This housing keeps a pool robot's motors and electronics dry at 5 m depth (0.5 bar outside). Datum: centre of its upper mouth; x right, y rear, z up.

- Cover: a spigot with an O-ring seat of 145 mm, cord 3 mm, enters 9.5 mm. Four clips hook 3 mm under the mouth's plane, out to radius 82.
- Pump motor, 50 mm across, hangs from the cover on the axis down to z = -92.
- Gear motor, 42 mm across, lies along x at y = -20.4, z = -51.3, from x = -41 outward. Its flange seats at x = -94 with an O-ring seat of 47 mm, cord 2.5 mm, and two ST4.2 screws 29.6 mm above and below the axis.
- Circuit board at z = -37, ST2.9 screws at (-59, 15), (0, 56), (55, -25), (41, 34).
- Held from below by ST4.2 screws at (-46, 40), (46, 40), (58, -23), seats at z = -66.
- Room for a drying sachet, 14 x 18 mm.
- 40,000 a year.

The contents give the shape: a shallow round bowl for the board, a well in its middle for the pump motor, and a tube to the left for the gear motor. Round forms carry outside pressure well. The flattest part is the bowl's floor, a ring about 45 mm wide. It is 3 mm thick, and also carries the water's push on the well, which nothing else holds. As a plate clamped at radius 76 round a stiff middle of radius 31 it sees 0.75 x 0.05 x (76² - 31²)/3² = 20 MPa, a quarter of the strength of PP-GF30 (about 80 MPa), which also takes up little water.

Injection moulding forms bowl and well with one core, and the tube with one slide.

Both O-ring bores squeeze the cord by 22 %: 149.7 mm at the cover and 50.9 mm at the flange. Each starts with a 20° lead-in, so that the ring is not cut as it enters. A lip 3 mm thick round the mouth gives the clips their hold.

No screw opens a leak path: all screw holes are blind but the flange's lower one, which runs through an ear outside the tube's wall. The board's bosses rise inside, the mounting bosses hang below, and one more boss has a pocket for the sachet.

The part in build123d (millimetres):

```python
"""Motor housing. Drawn at its place in the robot: the brief's datum, the centre of the upper mouth, lies at (0, 58, 138)."""

from math import cos, radians, sin, tan
from build123d import *

DRAFT = 0.6
BOSS = 8.6
PILOT = 3.3
SMALL_BOSS = 6.2
SMALL_PILOT = 2.3
TOP = Plane.XY
SIDE = Plane.YZ


def slope(angle):
    return tan(radians(angle))


def polar(r, angle, centre=(0, 0)):
    return centre[0] + r * cos(radians(angle)), centre[1] + r * sin(radians(angle))


def rect(u0, u1, v0, v1, r=0):
    (u0, u1), (v0, v1) = sorted((u0, u1)), sorted((v0, v1))
    return [(u0, v0, r), (u1, v0, r), (u1, v1, r), (u0, v1, r)]


def inset(corners, by):
    """Corners (u, v, radius) moved inward by one distance, or by one for each edge."""
    n = len(corners)
    by = by if isinstance(by, list) else [by] * n
    at = [Vector(*p[:2]) for p in corners]
    way = 1 if sum(at[k - 1].cross(at[k]).Z for k in range(n)) > 0 else -1
    out = []
    for k, p in enumerate(corners):
        a, b = (at[k] - at[k - 1]).normalized(), (at[(k + 1) % n] - at[k]).normalized()
        turn = a.cross(b).Z
        move = (b * by[k - 1] - a * by[k]) * (way / turn) if abs(turn) > 1e-6 else Vector(-a.Y, a.X) * (way * by[k])
        r = p[2] if len(p) > 2 else 0
        out.append((p[0] + move.X, p[1] + move.Y, r and max(r - (by[k] + by[k - 1]) / 2 * (1 if turn * way > 0 else -1), 0.3)))
    return out


def outline(corners, h=0):
    """A closed wire at height h through corners (u, v, radius)."""
    at, ends = [Vector(p[0], p[1], h) for p in corners], []
    for k, p in enumerate(corners):
        a, b = (at[k - 1] - at[k]).normalized(), (at[(k + 1) % len(at)] - at[k]).normalized()
        r, half = p[2] if len(p) > 2 else 0, radians(a.get_angle(b)) / 2
        ends.append((at[k] + a * (r / tan(half)), at[k] + (a + b).normalized() * (r / sin(half) - r), at[k] + b * (r / tan(half))) if r else (at[k],))
    edges = []
    for k, end in enumerate(ends):
        edges += [Edge.make_three_point_arc(*end)] if len(end) > 1 else []
        edges.append(Edge.make_line(end[-1], ends[(k + 1) % len(ends)][0]))
    return Wire(edges)


def stack(corners, *levels, on=TOP, lean=0):
    """A ruled loft of one outline through levels (height, inset); with lean, it is drawn aslant."""
    return on * Solid.make_loft([Pos(0, lean * h) * outline(inset(corners, by), h) for h, by in levels], ruled=True)


def prism(corners, h0, h1, draft=DRAFT, on=TOP, less=0):
    """The outline at h0, drawn to h1; it narrows by the draft."""
    if not draft:
        return on * Solid.extrude(Face(outline(inset(corners, less), h0)), (0, 0, h1 - h0))
    return stack(corners, (h0, less), (h1, less + abs(h1 - h0) * slope(draft)), on=on)


def turned(profile, at=(0, 0), on=TOP):
    """A profile (r, height, radius) revolved about the plane's normal."""
    return on * (Pos(*at) * Solid.revolve(Plane.XZ * Face(outline(profile)), 360, Axis.Z))


def peg(d, h0, h1, at=(0, 0), draft=DRAFT, on=TOP):
    """A round of diameter d at h0 that narrows toward h1: a boss, or the pin that cores a hole."""
    return turned([(0, h0), (d / 2, h0), (d / 2 - abs(h1 - h0) * slope(draft), h1), (0, h1)], at, on)


def pilot(d, mouth, floor, at=(0, 0), on=TOP):
    """A cored screw hole with a lead-in, d across at its mouth."""
    way = 1 if floor > mouth else -1
    taper = abs(floor - mouth) * slope(DRAFT)
    return turned([(0, mouth - way), (d / 2 + 0.4, mouth - way), (d / 2 + 0.4, mouth), (d / 2, mouth + 0.4 * way), (d / 2 - taper, floor),
                   (0, floor)], at, on)


def one(*shapes):
    return shapes[0].fuse(*shapes[1:]).clean()


def cut(*shapes):
    """Takes the shapes out of the piece being built."""
    add(list(shapes), clean=False, mode=Mode.SUBTRACT)


def join(*shapes):
    """Adds the shapes to the piece being built."""
    add(list(shapes), clean=False)


TRACK_R = 73
FRONT_AXIS = (0, TRACK_R)
MODULE = 2.5
RING_TEETH = 44
PINION_TEETH = 12
MESH = MODULE * (RING_TEETH - PINION_TEETH) / 2
DRIVE_AXIS = polar(MESH, 20, FRONT_AXIS)
UNIT_SCREWS, UNIT_SEAT = [(-46, 98), (46, 98), (58, 35)], 72
UNIT = (0, 58)
UNIT_WALL, BOWL_R, BOWL_Z, WELL_R, WELL_Z = 3, 76.1, (88, 138), 31, 38
LIP_R = 82
MAIN_RING = (145, 3)
DRIVE_RING = (47, 2.5)
SQUEEZE, LEAD_IN, GLAND = 0.22, 2.4, 1.3  # each bore has a lead-in of 20 degrees; a gland is 1.3 cords long
MOUTH_X = 94
FLANGE_PITCH = 29.6
FLANGE_SCREWS = [polar(FLANGE_PITCH, a, DRIVE_AXIS) for a in (90, 270)]
DRYER, DRYER_AT = (14, 18), (22, 10)
BOARD_HOLES = [(-59, 15), (0, 56), (55, -25), (41, 34)]
BOARD_Z = 101


def seal_bore(ring):
    return ring[0] + 2 * ring[1] * (1 - SQUEEZE)


def gland(ring, mouth, way, at=(0, 0), on=TOP):
    """The bore for an O-ring; its lead-in starts outside the ring."""
    r, start = seal_bore(ring) / 2, mouth + way * LEAD_IN
    end = start + way * GLAND * ring[1]
    return turned([(0, mouth), (r + LEAD_IN * slope(20), mouth), (r + 0.02, start), (r - 0.02, end), (0, end)], at, on)


def drive_tube(less):
    """The gear motor's bay: its outside, or with less = UNIT_WALL its bore."""
    end, middle, mouth = (out + (bore - out) * less / UNIT_WALL for out, bore in ((27.3, 23.3), (27.95, 23.55), (27.6, 23.95)))
    return turned([(0, -27.5 - less), (end, -29.5 - less, 5 - less), (middle, -60), (mouth, -MOUTH_X - less), (0, -MOUTH_X - less)], DRIVE_AXIS, SIDE)


def housing_body(less):
    low, high = BOWL_Z
    bowl = turned([(0, WELL_Z + less), (WELL_R - 0.6 - less, WELL_Z + less, 5 - less), (WELL_R - less, low + less, 1 + less),
                   (BOWL_R - 0.5 - less, low + 2 + less, 5 - less), (BOWL_R - less, high + bool(less)), (0, high + bool(less))], UNIT)
    return one(bowl, drive_tube(less))


high, bore = BOWL_Z[1], seal_bore(MAIN_RING) / 2
with BuildPart() as housing:
    join(housing_body(0))
    join(turned([(BOWL_R - 1, high - 11), (bore + 3, high - 9.5), (bore + 3.1, high - 3), (LIP_R - 0.1, high - 2.9), (LIP_R, high),
                 (BOWL_R - 1, high)], UNIT))
    (y, top), (_, bottom) = FLANGE_SCREWS
    join(prism(rect(y - 4, y + 4, top - 5, top + 4, 3.5), -MOUTH_X, -66, -DRAFT, SIDE),
         prism(rect(-MOUTH_X, 14 - MOUTH_X, y - 4.1, y + 4.1), bottom + 4, bottom - 4))
    cut(housing_body(UNIT_WALL), gland(MAIN_RING, high, -1, UNIT), gland(DRIVE_RING, -MOUTH_X, 1, DRIVE_AXIS, SIDE))
    join(*(peg(BOSS + 0.3, BOWL_Z[0] + 3, UNIT_SEAT, at) for at in UNIT_SCREWS),
         *(peg(SMALL_BOSS + 0.3, BOWL_Z[0] + 3, BOARD_Z, (u, v + UNIT[1])) for u, v in BOARD_HOLES))
    join(peg(DRYER[0] + 4, BOWL_Z[0] + 3, BOARD_Z, DRYER_AT))
    cut(pilot(DRYER[0], BOARD_Z, BOWL_Z[0] + 5, DRYER_AT))
    cut(*(pilot(PILOT, UNIT_SEAT, BOWL_Z[0] + 0.5, at) for at in UNIT_SCREWS),
        *(pilot(SMALL_PILOT, BOARD_Z, BOWL_Z[0] + 4.3, (u, v + UNIT[1])) for u, v in BOARD_HOLES))
    cut(*(pilot(PILOT, -MOUTH_X, end, at, SIDE) for at, end in zip(FLANGE_SCREWS, (-72.5, -79))))

result = housing.part
```
